Round the power button of a toy quadcopter we want a glowing ring, which also keeps the button from falling out. Datum: the button's axis and the top of the lamp board, mm. Two lamps on that board shine upward beside a 5.2 square switch on the axis. The shell's outside is 6.3 up on the axis and its wall is 1.15 thick. It is domed: 6.5 from the axis its outside is 6.7 up toward the nose, 6.0 toward the tail and 5.8 at the sides, and 7.7 from the axis its inside comes down to 4.4. Its window is 13.2 across, with a pip toward the nose: a radial 4.6 x 2 slot with round ends, centred 6.5 from the axis. The button is 9.4 across, with a flange 10.6 across between heights 3.3 and 4.3. It must be free to rise by 0.35 and sink by 0.25. The ring goes in from inside the shell, before the button. Volume is 100,000 a year; the aircraft gets dropped.

The ring has to guide light and hold the button, so it is moulded in pale green PC, which is tough and lets the light through.

It fills the window with 0.1 mm of clearance, which its draft widens to 0.14 mm at the top, and the pip keeps it from turning. Its top is flat, 6.6 mm above the board. As the shell is domed, the ring stands about 0.8 mm proud at the sides and 0.6 mm at the tail, while the pip's end lies 0.2 mm below the shell. A flange 15.4 mm across, from 2.7 to 4.2 mm, is too wide for the window and keeps the ring inside. The shell's inside is 4.4 mm up over the flange's edge, and nothing else holds the ring down, so it can rise by 0.2 mm. With the flange's top at 3.9 mm it would rise by 0.5 mm and rattle.

The bore is 9.7 mm at the top, which leaves the button 0.15 mm a side. From below it widens to 10.9 mm up to a height of 4.65 mm. The button's flange stops on that step after its 0.35 mm of lift while the ring stands on its feet; if the ring rises too, the lift is 0.55 mm, where the lower flange would make it 0.85 mm.

Three feet, 1.5 mm across at the board, stand 6.6 mm from the axis, outside the switch. They carry a push on the ring straight to the board. The core forms feet and stepped bore together, so no slide is needed. The mould parts at the flange's underside, at 2.7 mm. The ring's sides narrow upward and both bores widen downward by 1°, so that it comes off cavity and core. The pip reaches 1 mm beyond the flange, and so it runs down to 2.7 mm too: if it ended at the flange's top, the core would have to form its underside, and the flange's edge there would lean the wrong way for the core.

The part in CadQuery (millimetres):

```python
"""Button halo. The button's axis is at x = y = 0 and the nose lies toward -y; the top of the lamp board is at z = 40."""

import math
import cadquery as cq

EAR_TOP = 38
EAR_BOTTOM = 21
BELLY = 13.5
BLEND = 0.9
HULL = [(-92, 36.5, 14, 19.5, 18), (-85, 41, 15, 18, 20), (-78, 44.6, 18, 16.4, 22), (-70, 47.8, 21.5, 15.2, 25), (-60, 50.3, 25, 14.2, 28),
        (-46, 51.5, 27.5, BELLY, 28), (-25, 50.5, 27, BELLY, 26), (0, 48.9, 26, BELLY, 25), (20, 47.3, 25, BELLY, 25), (36, 46.3, 24, BELLY, 25),
        (52, 45.5, 22.5, BELLY, 25), (64, 44.2, 20, BELLY, 25), (78, 40, 20, BELLY, 24)]
BUTTON_Y, BUTTON_D, HALO_D = 36, 9.4, 13
BUTTON_LIFT = 0.35
FRONT_HINGE = (46, -51, 65.5, -101.5)
LIGHT_TOP = 40


def polar(r, angle, x=0.0, y=0.0):
    return x + r * math.cos(math.radians(angle)), y + r * math.sin(math.radians(angle))


def pin(at, z0, z1, d, draft=0.6):
    """A round boss or hole, d across at z0, that narrows toward z1."""
    length = abs(z1 - z0)
    return cq.Solid.makeCone(d / 2, d / 2 - length * math.tan(math.radians(draft)), length, cq.Vector(*at, z0), cq.Vector(0, 0, z1 - z0))


def smooth(rows, at):
    """The row at that place, on a curve through the rows that never overshoots them."""
    last = len(rows) - 2
    k = min(max(sum(r[0] <= at for r in rows) - 1, 0), last)
    rates = [[(v - u) / (rows[i + 1][0] - rows[i][0]) for u, v in zip(rows[i], rows[i + 1])] for i in (max(k - 1, 0), k, min(k + 1, last))]
    h = rows[k + 1][0] - rows[k][0]
    t, out = (at - rows[k][0]) / h, []
    for a, b, before, here, after in zip(rows[k], rows[k + 1], *rates):
        p, q = (2 * u * v / (u + v) if u * v > 0 else 0 for u, v in ((before, here), (here, after)))
        out.append((1 + 2 * t) * (1 - t) ** 2 * a + t * (1 - t) ** 2 * h * p + t * t * (3 - 2 * t) * b + t * t * (t - 1) * h * q)
    return out[1:]


def blend(a, b, soft):
    """The greater of the two, with a rounded change from one to the other."""
    return max(a, b) + soft * math.log1p(math.exp(-abs(a - b) / soft))


def height(x, y, side=1):
    crown, wide, belly, broad = smooth(HULL, y)
    if side > 0:
        hull = crown - max(crown - EAR_TOP, 4) * (abs(x) / wide) ** 2.2
        ear = min(EAR_TOP + 0.03 * (FRONT_HINGE[0] - abs(x)), crown) - 0.012 * max(-60 - y, 0) ** 2
        return blend(hull, ear, BLEND)
    return -blend(-belly - (EAR_BOTTOM - BELLY) * (abs(x) / broad) ** 3, -EAR_BOTTOM, BLEND)


def halo_outline(z, play):
    """The ring round the button, with its pip toward the nose."""
    r, w = HALO_D / 2 + play, 1.8 / 2 + play
    root = -math.sqrt(r**2 - w**2)
    tip = -HALO_D / 2 - (4.4 - 1.8) / 2
    return (
        cq.Workplane("XY", origin=(0, 0, z))
        .moveTo(-w, root)
        .lineTo(-w, tip)
        .threePointArc((0, tip - w), (w, tip))
        .lineTo(w, root)
        .threePointArc((0, r), (-w, root))
        .close()
        .val()
    )


HALO_TOP = round(height(0, BUTTON_Y) + 0.3, 1)
HALO_FLANGE = (HALO_TOP - 3.9, HALO_TOP - 2.4)  # the mould parts at its underside; its top lies 0.2 under the shell
HALO_STEP = HALO_TOP - 2.3

# Ring and pip start at the parting and narrow upward by 1 degree; at the flange's top they have their full size
rings = [halo_outline(z, (HALO_FLANGE[1] - z) * math.tan(math.radians(1))) for z in (HALO_FLANGE[0], HALO_TOP)]
halo = cq.Workplane(obj=cq.Solid.makeLoft(rings, True))
halo = halo.union(cq.Workplane(obj=pin((0, 0), *HALO_FLANGE, HALO_D + 2.4, 1)))
for a in (30, 150, 270):  # stand on the light board
    halo = halo.union(cq.Workplane(obj=pin(polar(HALO_D / 2 + 0.1, a), LIGHT_TOP, HALO_FLANGE[0], 1.5, -1)))
# both widen downward
halo = halo.cut(cq.Workplane(obj=pin((0, 0), HALO_TOP, HALO_FLANGE[0], BUTTON_D + 0.3, -1)))
halo = halo.cut(cq.Workplane(obj=pin((0, 0), HALO_STEP + BUTTON_LIFT, HALO_FLANGE[0], BUTTON_D + 1.5, -1)))

result = halo
```
